- Rear end of a hydraulic cylinder that helps a robot lift its arm. The cylinder swings on this eye.
- Datum: bearing centre; the cylinder's axis is z.
- Bearing: sealed roller bearing 50 x 80 x 40 mm, kept by a circlip for an 80 mm bore. It goes in from the side away from the robot's column.
- Between bearing and column, a 60 mm shoulder of the fixed pin enters the eye. The column's face is 38 mm from the eye's middle. Only a boss 130 mm across, round the pin, reaches that far; beside the barrel's end the column is about 64 mm off.
- Barrel: steel tube, 88.9 mm outside and 70 mm bore, starts at z = 106 and is joined for good.
- The barrel's rear is dry and must breathe through an M12 x 1.5 filter.
- Load: 58 kN pull along z, repeated every cycle.
- Packing hall dust; 800 a year.

The load is a straight pull from a tube into a bearing, and the tube has to be welded on. Cast steel takes the weld after preheating, and a sand casting gives ring, neck and filter boss in one piece.

- The ring is 126 mm across and 64 mm wide, which leaves 23 mm round the bearing. The neck, 54 mm at its thinnest, carries 58,000 / 2,290 = 25 MPa. That is low enough for a load that never stops changing.
- The neck widens to 116 mm at the barrel. A socket 4 mm deep centres the tube, and the ledge of 13.5 mm round it takes a 12 mm fillet weld. Its throat of 8.5 mm carries 58,000 / (3.14 x 88.9 x 8.5) = 24 MPa, under the 26 MPa or so that a fillet weld bears for good under a changing load. A 100 mm neck would leave a ledge of 5.5 mm, and so a throat of at most 3.9 mm at 53 MPa, twice what lasts.
- At 58 mm from the axis, the neck's rim passes the column with about 6 mm to spare. The filter's face lies as far out, so that a spanner clears the rim.
- The bearing is pressed against a shoulder with a 72 mm bore, which clears the pin's 60 mm.
- A 6 mm hole from the barrel meets a 5 mm cross hole from the filter's boss, so the piston's dry side breathes filtered air.

CAD program (FreeCAD, mm):

```python
"""Cylinder eye."""

import math
import FreeCAD as App
import Part
from FreeCAD import Vector

STOCK = 3  # on machined faces
REAR_BEARING = (50, 80, 40)
BEARING_PRESS = 0.02
REAR_CIRCLIP = (83.5, 2.5)
REAR_EYE = 126
REAR_EYE_WIDTH = 64
BARREL = 88.9
BARREL_FROM = 106
X, Y, Z = Vector(1, 0, 0), Vector(0, 1, 0), Vector(0, 0, 1)


def revolved(profile, placement=App.Placement()):
    """A solid of revolution about z, from (diameter, z) corners; a third number rounds that corner."""
    points = [Vector(c[0] / 2, 0, c[1]) for c in profile]
    corners = []
    for i, c in enumerate(profile):
        p = points[i]
        if len(c) == 3:
            radius = c[2]
            a = (points[i - 1] - p).normalize()
            b = (points[(i + 1) % len(points)] - p).normalize()
            half = a.getAngle(b) / 2
            reach = radius / math.tan(half)
            middle = p + (a + b).normalize() * (radius / math.sin(half) - radius)
            corners.append((p + a * reach, middle, p + b * reach))
        else:
            corners.append((p, None, p))
    edges = []
    for i, (start, middle, end) in enumerate(corners):
        edges.append(Part.LineSegment(corners[i - 1][2], start).toShape())
        if middle is not None:
            edges.append(Part.Arc(start, middle, end).toShape())
    solid = Part.Face(Part.Wire(edges)).revolve(Vector(0, 0, 0), Z, 360)
    return solid.transformed(placement.toMatrix())


EYE_AXIS = App.Placement(Vector(0, 0, 0), App.Rotation(X, 90))  # looks along -y
EYE_END, EYE_NECK = BARREL_FROM + 4, 116  # leaves a ledge for the barrel's 12 mm weld
BREATHER = App.Placement(Vector(-58, 0, 84), App.Rotation(Y, -90))  # looks along -x


def eye_blank():
    """The eye, its neck and the breather's boss, with the end faces finished."""
    half = REAR_EYE_WIDTH / 2 + STOCK
    neck = revolved([(0, 40), (54, 40), (56, 68, 12), (EYE_NECK, 96, 10), (EYE_NECK, EYE_END), (0, EYE_END)])
    eye = revolved([(0, -half), (REAR_EYE - 3, -half, 7), (REAR_EYE, 0, 100), (REAR_EYE - 3, half, 7), (0, half)], EYE_AXIS)
    size = REAR_EYE + 14
    eye = eye.common(Part.makeBox(size, REAR_EYE_WIDTH, size, Vector(-size / 2, -REAR_EYE_WIDTH / 2, -size / 2)))
    boss = Part.makeCylinder(26 / 2, 30, BREATHER.Base, X)
    return neck.fuse(eye).fuse(boss).removeSplitter()


def bearing_bore():
    """The bearing's seat with its shoulder, circlip groove and lead-ins."""
    face, seat = REAR_EYE_WIDTH / 2, REAR_BEARING[2] / 2
    d = REAR_BEARING[1] - BEARING_PRESS
    groove_end = seat + REAR_CIRCLIP[1] + 0.15
    return revolved([
        (0, -face), (72 + 1, -face), (72, 0.5 - face), (72, -seat),
        (d, -seat), (d, seat),
        (REAR_CIRCLIP[0], seat), (REAR_CIRCLIP[0], groove_end), (d, groove_end),
        (d, face - 1), (d + 2, face), (0, face)], EYE_AXIS)


def barrel_socket():
    """The barrel's seat, and the oil hole drilled from its floor."""
    d = BARREL + 0.2
    bottom = BARREL_FROM - 26
    return revolved([
        (0, bottom - 0.3 * 6), (6, bottom), (6, BARREL_FROM),
        (d, BARREL_FROM), (d, EYE_END - 0.5), (d + 1, EYE_END), (0, EYE_END)])


def breather_hole():
    """M12 x 1.5, 14 deep, with a 5 mm hole on to the oil hole."""
    drill = 12 - 1.5
    depth = 14 + 3 * 1.5
    return revolved([
        (0, 1), (12, 1), (12, -14), (drill, -14), (drill, -depth),
        (5, -depth - 0.3 * (drill - 5)), (5, -58), (0, -58 - 0.3 * 5)], BREATHER)


eye = eye_blank()
for cutter in (bearing_bore(), barrel_socket(), breather_hole()):
    eye = eye.cut(cutter)

result = eye.removeSplitter()
Part.show(result)
```
